Please design the foot of a robot's head post, where the head comes off for transport. The post is a 50 mm square steel tube with a 2 mm wall, and it will be welded on top.

The part sits on a flat steel flange at the neck. Measured from the common axis, that flange has M6 threads at the corners of an 80 mm square. Two 4 mm dowels stand 6 mm proud at (31, 31) and (-31, -31); their pitch may be off by some tenths. Cables pass through its 35 mm bore. The screws are driven from above, beside the tube, and their heads are 10 mm in diameter.

The head weighs about 13.5 kg. A child may push it with 100 N, 285 mm above the joint and up to 348 mm to the side of the axis, and it must go back on in exactly the same place. 200 a year, indoors.

It is welded to a steel tube, so it is S235, laser-cut from 6 mm plate. That thickness takes the dowels' full 6 mm.

The push gives 28.5 N m, which is 356 N on a pair of screws 80 mm apart. They stand 15 mm outside the tube's wall, so the plate bends with 5.3 N m there, about 10 MPa. At the head's side the push also twists the joint with 34.8 N m. Even without the screws' grip that is 397 N on each of the two dowels, 87.7 mm apart, or 32 MPa in shear. Strength is no concern.

The plate is 104 mm square, which leaves 12 mm outside each screw's axis. Each side is scalloped to within 34 mm of the axis. That saves weight and still leaves 9 mm beside the tube for the weld.

Welding pulls the plate, so the dowel holes are finished afterwards. One is reamed to 4.03 mm. The other is milled as a slot 6 mm long that points at the first, so the head returns to its place even if the pitch is off. The 35 mm bore is carried through.

The part in FreeCAD (millimetres):

```python
"""Head flange."""

import math
import FreeCAD as App
import Part
from FreeCAD import Vector

CLEAR = {3: 3.4, 4: 4.5, 5: 5.5, 6: 6.6, 8: 9}  # clearance holes
DOWEL_D = 4
DOWEL_FREE = DOWEL_D + 0.03
DOWEL_SLOT = 6  # the second dowel of a pair enters a slot that points at the first
FLANGE_T = 6
CABLE_BORE = 35
NECK_BOLTS = 80
FLANGE_DOWELS = ((31, 31), (-31, -31))
Z = Vector(0, 0, 1)


def polar(diameter, count, start=0):
    return [(diameter / 2 * math.cos(a := math.radians(start + 360 * k / count)), diameter / 2 * math.sin(a)) for k in range(count)]


def square(side):
    return [(x * side / 2, y * side / 2) for x in (-1, 1) for y in (-1, 1)]


def holes(plate, spots, d):
    for x, y in spots:
        plate = plate.cut(Part.makeCylinder(d / 2, FLANGE_T + 2, Vector(x, y, -1)))
    return plate


def rounded(size, height):
    length, width, radius = size
    box = Part.makeBox(length, width, height, Vector(-length / 2, -width / 2, 0))
    corners = [e for e in box.Edges if abs(e.Vertexes[0].Z - e.Vertexes[1].Z) > height / 2]
    return box.makeFillet(radius, corners)


def slot(length, width):
    r = width / 2
    x = length / 2 - r
    return Part.Face(Part.Wire([
        Part.LineSegment(Vector(-x, -r, 0), Vector(x, -r, 0)).toShape(),
        Part.Arc(Vector(x, -r, 0), Vector(x + r, 0, 0), Vector(x, r, 0)).toShape(),
        Part.LineSegment(Vector(x, r, 0), Vector(-x, r, 0)).toShape(),
        Part.Arc(Vector(-x, r, 0), Vector(-x - r, 0, 0), Vector(-x, -r, 0)).toShape(),
    ]))


def dowel_slot(pair=FLANGE_DOWELS):
    (x1, y1), (x2, y2) = pair
    face = slot(DOWEL_SLOT, DOWEL_FREE)
    angle = math.degrees(math.atan2(y1 - y2, x1 - x2))
    face.Placement = App.Placement(Vector(x2, y2, 0), App.Rotation(Z, angle))
    return face


def flange(bolts, hole, dowel, pins=FLANGE_DOWELS):
    plate = rounded((bolts + 24, bolts + 24, 12), FLANGE_T)
    plate = holes(plate, polar(bolts + 48, 4), 60)
    plate = holes(plate, square(bolts), hole)
    plate = holes(plate, pins, dowel)
    plate = holes(plate, [(0, 0)], CABLE_BORE)
    return plate


plate = flange(NECK_BOLTS, CLEAR[6], DOWEL_FREE, FLANGE_DOWELS[:1])
plate = plate.cut(dowel_slot().extrude(Z * FLANGE_T))

result = plate.removeSplitter()
Part.show(result)
```
